Design the forked pipe that lifts a water monitor's barrel and feeds it from both sides. Heights are from the mounting face, centred on the pan axis.

- Foot: enters a cast aluminium housing's socket, 80.2 mm across with a flat 38.6 mm behind the axis, from 104 to 108 mm; joined there for good and watertight.
- Top: two swivel housings with flat faces 228 mm apart, 96 mm across, on a common axis 330 mm up and 42 mm ahead. Each has three M8 threads at 39 mm radius, at 70°, 190° and 310° from the front over the top; two of them, at 70° and 310°, also take 10 mm hollow dowels. Face O-ring 57 × 2.5 mm.
- The barrel swings between the arms, so the space there stays open.
- 1,200 L/min, under 6 m/s in the arms; 12 bar test.
- Jet force 800 N on the upper axis; a person's pull of 500 N at the nozzle, up to 712 mm high; each arm pushed outward with up to 2.7 kN.
- 400 a year, outdoors.

Curved, tapering waterways that meet in a crotch suit a sand casting with a core; steel cores could not be drawn out. A356 in T6 keeps the weight down.

The arms taper from 74 to 61 mm outside with 5 mm walls. The narrowest regular bore, 51 mm, carries half the flow at 0.01 / 0.00204 = 4.9 m/s. Test pressure stresses the plain pipe beside the crotch to about 1.2 × 32 / 5 = 8 MPa. An 18 mm radius blends the arms into the riser.

The foot is welded in, which softens it, so the riser has an 84 mm outside and a 68 mm bore. Turned to 80 mm for the socket, it sees 500 × 608 / 24,000 = 13 MPa from a pull at the raised nozzle. The flat sets the arms square before welding, and the flange faces are milled afterwards.

The flanges are 8 mm thick. The elbows would block the key at two of the screws in each, so scoops are let into them, and the waterway steps inward there to keep the 5 mm wall.

The model, in build123d:

```python
"""Yoke."""

import functools
import math
from build123d import *

HEIGHT = 330  # elevation axis above the mounting face
AHEAD = 42  # elevation axis ahead of the pan axis
SEAL_LAND = 16
PAN_RING_END = 87.5
SPIGOT_TOP = PAN_RING_END + SEAL_LAND
PAN_TOP = 108
RISER_R, RISER_TOP_R, RISER_BLEND = 42, 35.5, 18
RISER_BORE, RISER_FOOT = 34, SPIGOT_TOP + 0.5
RISER_PILOT = 80
RISER_FLAT = 38.5
CROTCH_Z, CROTCH_BEND, CROTCH_R = 158, 70, 37
ARM_X, KNEE_Z = 175, 210
KNEE_BEND, KNEE_R = 40, 32.5
ELBOW_BEND, ELBOW_R = 39, 30.5
ARM_WALL = 5
ARM_FACE, ARM_SEAT, ARM_FLANGE_D = 114, 122, 96
SCREW_R, SCREW_ANGLES = 39, (70, 190, 310)  # from the front, over the top
WASHER_D = 15
SPOT_D, SCOOP_D = WASHER_D + 0.5, WASHER_D + 1.5
ARM_LEAD_IN = 2  # on the flanges' rims
DOWEL_D = 10
DOWEL_ANGLES = SCREW_ANGLES[::2]
LOW = (Align.CENTER, Align.CENTER, Align.MIN)
HIGH = (Align.CENTER, Align.CENTER, Align.MAX)


def half_section(points, plane=Plane.XZ):
    with BuildSketch() as section:
        with BuildLine():
            for a, b in zip(points, points[1:] + points[:1]):
                if len(b) == 3:
                    RadiusArc(a[:2], b[:2], b[2])
                else:
                    Line(a[:2], b)
        make_face()
    return plane * section.sketch


def on_axis(points):
    """An outline closed along the axis."""
    return [(0, points[0][1]), *points, (0, points[-1][1])]


def riser_pilot(z, play=0):
    with BuildSketch(Plane.XY.offset(z)) as pilot:
        Circle(RISER_PILOT / 2 + play)
        split(bisect_by=Plane.XZ.offset(-RISER_FLAT - play), keep=Keep.TOP)
        fillet(pilot.vertices().group_by(Axis.Y)[-1], 8)
    return pilot.sketch


def screw_place(angle):
    """y and z of an arm flange's screw."""
    return -AHEAD - SCREW_R * math.cos(math.radians(angle)), HEIGHT + SCREW_R * math.sin(math.radians(angle))


def screw_seats(angles, x=ARM_SEAT):
    """On the +x side, then on the -x one."""
    return [Plane((side * x, *screw_place(a)), z_dir=(side, 0, 0)).location for side in (1, -1) for a in angles]


def bend(a, corner, b, radius):
    """Start, end, axis and angle of the bend that rounds a corner of the centre line."""
    u, v = (corner - a).normalized(), (b - corner).normalized()
    half = math.radians(u.get_angle(v)) / 2
    reach = radius * math.tan(half)
    return corner - u * reach, corner + v * reach, Axis(corner + (v - u).normalized() * radius / math.cos(half), u.cross(v)), u.get_angle(v)


def disc(at, way, r):
    return Face(Wire.make_circle(r, Plane(at, x_dir=Vector(0, 1, 0) - way * way.Y, z_dir=way)))


@functools.cache
def heart(wall=0, end=ARM_FACE):
    """Both arms as one solid; with wall, the waterway in them."""
    crotch, knee, elbow, mouth = Vector(0, 0, CROTCH_Z), Vector(ARM_X, 0, KNEE_Z), Vector(ARM_X, -AHEAD, HEIGHT), Vector(end, -AHEAD, HEIGHT)
    _, branch, axis, angle = bend(Vector(-ARM_X, 0, KNEE_Z), crotch, knee, CROTCH_BEND)
    knee_in, knee_out, knee_axis, knee_angle = bend(crotch, knee, elbow, KNEE_BEND)
    elbow_in, elbow_out, elbow_axis, elbow_angle = bend(knee, elbow, mouth, ELBOW_BEND)
    out, up, inward = (knee - crotch).normalized(), (elbow - knee).normalized(), Vector(-1, 0, 0)
    with BuildPart() as arm:
        loft([disc(branch, out, CROTCH_R - wall), disc(knee_in, out, KNEE_R - wall)], ruled=True)
        revolve(disc(knee_in, out, KNEE_R - wall), knee_axis, knee_angle)
        loft([disc(knee_out, up, KNEE_R - wall), disc(elbow_in, up, ELBOW_R - wall)], ruled=True)
        revolve(disc(elbow_in, up, ELBOW_R - wall), elbow_axis, elbow_angle)
        extrude(disc(elbow_out, inward, ELBOW_R - wall), elbow_out.X - end)
    with BuildPart() as both:
        add(arm.part)
        mirror(arm.part, Plane.YZ)
        revolve(disc(branch, out, CROTCH_R - wall), axis.reverse(), angle)
    return both.part


@functools.cache
def heart_on_riser(wall, end, foot):
    """The arms, blended into the riser; with wall, the waterway in them."""
    r = RISER_BORE if wall else RISER_R
    with BuildPart() as body:
        revolve(half_section(on_axis([(r, foot), (r, PAN_TOP + 1), (RISER_TOP_R - wall, CROTCH_Z)]), Plane.YZ), Axis.Z)
        add(heart(wall, end))
        seam = [e for e in body.edges() if e.geom_type == GeomType.BSPLINE and (e @ 0.5).Z < CROTCH_Z and abs((e @ 0.5).X) < RISER_R]
        fillet(seam, RISER_BLEND)
    return body.part


@functools.cache
def yoke_casting(stock=0):
    rim, root = ARM_FLANGE_D / 2, ELBOW_R + 3
    flange = [(0, ARM_FACE - stock), (rim - ARM_LEAD_IN - 2 * stock, ARM_FACE - stock), (rim, ARM_FACE + ARM_LEAD_IN / 2), (rim, ARM_SEAT),
              (rim - 1.5, ARM_SEAT + 1.5, -1.6), (root, ARM_SEAT + 2), (ELBOW_R - 0.1, ARM_SEAT + 5.5, 3.6), (0, ARM_SEAT + 5.5)]
    with BuildPart() as yoke:
        add(heart_on_riser(0, ARM_SEAT, RISER_FOOT - stock))
        for side in (-1, 1):
            revolve(half_section(flange, Plane((0, -AHEAD, HEIGHT), (0, 0, 1), (0, side, 0))), Axis((0, -AHEAD, HEIGHT), (1, 0, 0)))
        with Locations(*screw_seats(SCREW_ANGLES[1:], ARM_SEAT + 8)):  # scoops for the key
            Cylinder(SCOOP_D / 2, ARM_X, align=LOW, mode=Mode.SUBTRACT)
    return yoke.part


@functools.cache
def yoke_waterway(past=1):
    with BuildPart() as room:
        add(heart_on_riser(ARM_WALL, ARM_FACE - past, RISER_FOOT - past))
        with Locations(*screw_seats(SCREW_ANGLES[1:], ARM_SEAT + 8)):  # keeps the wall behind the scoops
            Cylinder(SCOOP_D / 2 + ARM_WALL, ARM_X, align=LOW, mode=Mode.SUBTRACT)
    return room.part


with BuildPart() as yoke:
    add(yoke_casting())
    add(yoke_waterway(), mode=Mode.SUBTRACT)
    with BuildSketch(Plane.XY.offset(RISER_FOOT)):
        Circle(RISER_R + 1)
        add(riser_pilot(0), mode=Mode.SUBTRACT)
    extrude(amount=PAN_TOP - RISER_FOOT + 0.5, mode=Mode.SUBTRACT)
    with Locations(*screw_seats(SCREW_ANGLES)):
        Cylinder(SPOT_D / 2, 8, align=LOW, mode=Mode.SUBTRACT)
        Cylinder(4.5, ARM_SEAT - ARM_FACE, align=HIGH, mode=Mode.SUBTRACT)
    with Locations(*screw_seats(DOWEL_ANGLES)):
        Cylinder(DOWEL_D / 2, ARM_SEAT - ARM_FACE, align=HIGH, mode=Mode.SUBTRACT)

result = yoke.part
```
